The upright housing of a charging dock hides a circuit board and sends out the light beams that guide a robot vacuum home. Datum: docked robot's centre, on the floor; distances toward the dock, mm.

The robot's bumper comes to 160.4, at height 28. Your part stands on a plinth at height 6.5 and should stay below the robot's 81. The board's top face is at 53.6, held by 2.9 mm screws from below at 182, ±41. Two infrared emitters on it, at 190, ±4, shine toward the robot just above the board. Left and right beams may overlap by less than 2 degrees past straight ahead. A separate window, ±48 wide and up to height 62, fills the front. A 3 mm light pipe shows on top at 176, 33 to the robot's right. The adapter's socket, with an 8 mm thread, sits in the end on the robot's right at height 17. 300,000 a year.

The front follows the robot at radius 164 at its foot and leans back from there, which leaves 4.3 mm to the bumper at height 28, and the back is at 204.5. With its ends at 24.8 degrees and rounded by 12.5 mm this makes a kidney shape with its top at 76. All walls lean by 2 degrees, so a deep ABS shell with 2 mm walls comes off its core. Only the socket's hole needs a slide.

The beams are shaped by ribs that hang from the roof to 0.1 mm above the board. A wall between the emitters keeps them apart. Each shines through a slit 1.2 mm wide, then past the edge of a blade 10 mm further on. The slit's outer edge is at 4.6 and the blade's at 4.3, so light can turn inward by only 0.3 in 10, less than 2 degrees.

Two bosses come down onto the board and clamp it when the screws are tightened.

CAD program (CadQuery, mm):

```python
"""Dock tower. The origin is the brief's datum, but x points away from the dock, so distances toward it are negative; +y is the robot's right, and z is up."""

import math
import cadquery as cq

WALL = 2.5
THIN = 2
DRAFT, RIB_DRAFT = 1, 0.6
PILOT = 2.3
BOSS = 6
GLUE = 0.1
BOARD_T = 1.6
DOCK_R = (164, 204.5)
DOCK_HALF_ANGLE = 24.8
DOCK_CORNER = 12.5
DOCK_BASE = 6.5
DOCK_TOP = 76
DOCK_LEAN = 2
DOCK_LAMP = (-176, 33)
DOCK_WINDOW_HALF, DOCK_WINDOW_TOP, DOCK_JACK_Z = 48, 62, 17
DOCK_POST = (-182, 41)
DOCK_BOARD_Z = 52
BEAM_AT, SLIT_X, SLIT, BLADE_X, BLADE_HALF = (-190, 4), -181, (1.2, 4), -171, 4.3  # homing beams, each side
SIDES = (-1, 1)  # left, right


def lean(height, angle=DRAFT):
    return abs(height) * math.tan(math.radians(angle))


def polar(r, angle):
    return r * math.cos(math.radians(angle)), r * math.sin(math.radians(angle))


def both(*points):
    """The points and their mirror images across the robot's middle."""
    return [(x, side * y) for x, y in points for side in SIDES]


def level(z):
    return cq.Workplane("XY", origin=(0, 0, z))


def dock_plan(grow=0):
    r0, r1 = DOCK_R[0] - grow, DOCK_R[1] + grow
    # The ends stay parallel to themselves as the outline grows
    a0, a1 = (DOCK_HALF_ANGLE + math.degrees(math.asin(grow / r)) for r in (r0, r1))
    return (
        cq.Sketch()
        .arc(polar(r1, 180 - a1), (-r1, 0), polar(r1, 180 + a1))
        .segment(polar(r0, 180 + a0))
        .arc((-r0, 0), polar(r0, 180 - a0))
        .close()
        .assemble()
        .vertices()
        .fillet(DOCK_CORNER + grow)
    )


def dock_notch():
    x0, x1 = -DOCK_R[0] - 8, -100
    return (
        level(DOCK_BASE - 1)
        .center((x0 + x1) / 2, 0)
        .rect(x1 - x0, 2 * DOCK_WINDOW_HALF)
        .extrude(DOCK_WINDOW_TOP - DOCK_BASE + 1, taper=DRAFT)
    )


DOCK_END = cq.Plane(
    origin=(*polar(sum(DOCK_R) / 2, 180 - DOCK_HALF_ANGLE), DOCK_BASE),
    xDir=(*polar(1, 180 - DOCK_HALF_ANGLE), 0),
    normal=(*polar(1, 90 - DOCK_HALF_ANGLE), lean(1, DOCK_LEAN)),
)

part = (
    level(DOCK_BASE)
    .placeSketch(dock_plan())
    .extrude(DOCK_TOP - DOCK_BASE, taper=DOCK_LEAN)
    .faces(">Z")
    .edges()
    .fillet(1.5)
)
cavity_height = DOCK_TOP - WALL - DOCK_BASE
cavity_top = dock_plan(-THIN - lean(cavity_height, DOCK_LEAN))
part = part.cut(
    level(DOCK_BASE)
    .placeSketch(dock_plan(-THIN), cavity_top.moved(cq.Location((0, 0, cavity_height))))
    .loft(ruled=True)
)
part = part.cut(level(DOCK_TOP - 0.4).placeSketch(dock_plan(-5)).extrude(0.4))
part = part.cut(dock_notch())

# Board posts, with deep, drafted holes for thread-forming screws, PILOT across where the thread bites
post_tip = DOCK_BOARD_Z + BOARD_T
post_length = DOCK_TOP - 1 - post_tip
part = part.union(
    level(DOCK_TOP - 1)
    .pushPoints(both(DOCK_POST))
    .circle(BOSS / 2 + lean(post_length, RIB_DRAFT))
    .extrude(-post_length, taper=RIB_DRAFT)
)
part = part.cut(
    level(post_tip)
    .pushPoints(both(DOCK_POST))
    .circle(PILOT / 2 + lean(PILOT, RIB_DRAFT))
    .extrude(DOCK_TOP - 3 - post_tip, taper=RIB_DRAFT)
)

# Baffle: each beam shines through a slit and past an edge of the blade, so that left and right overlap by only 1.6 degrees to each side
low = DOCK_BOARD_Z + BOARD_T + 0.1
baffle_root = DOCK_TOP - WALL + 0.5
spine = (BEAM_AT[0] - 2, BLADE_X)
for x, length, width in (
    (sum(spine) / 2, spine[1] - spine[0], 1.7),
    (SLIT_X, 1.7, 4 * BEAM_AT[1] + 2),
    (BLADE_X, 1.7, 2 * BLADE_HALF + 0.4),
):
    part = part.union(level(baffle_root).center(x, 0).rect(length, width).extrude(low - baffle_root, taper=RIB_DRAFT))
part = part.cut(level(low).pushPoints(both((SLIT_X, BEAM_AT[1]))).rect(3, SLIT[0]).extrude(SLIT[1], taper=RIB_DRAFT))

part = part.cut(level(DOCK_TOP - WALL).center(*DOCK_LAMP).circle((3 + GLUE) / 2).extrude(WALL))
part = part.cut(
    cq.Workplane(DOCK_END)
    .workplane(offset=-THIN - 1)
    .moveTo(0, DOCK_JACK_Z - DOCK_BASE)
    .circle(8.2 / 2)
    .extrude(THIN + 2)
)

result = part
```
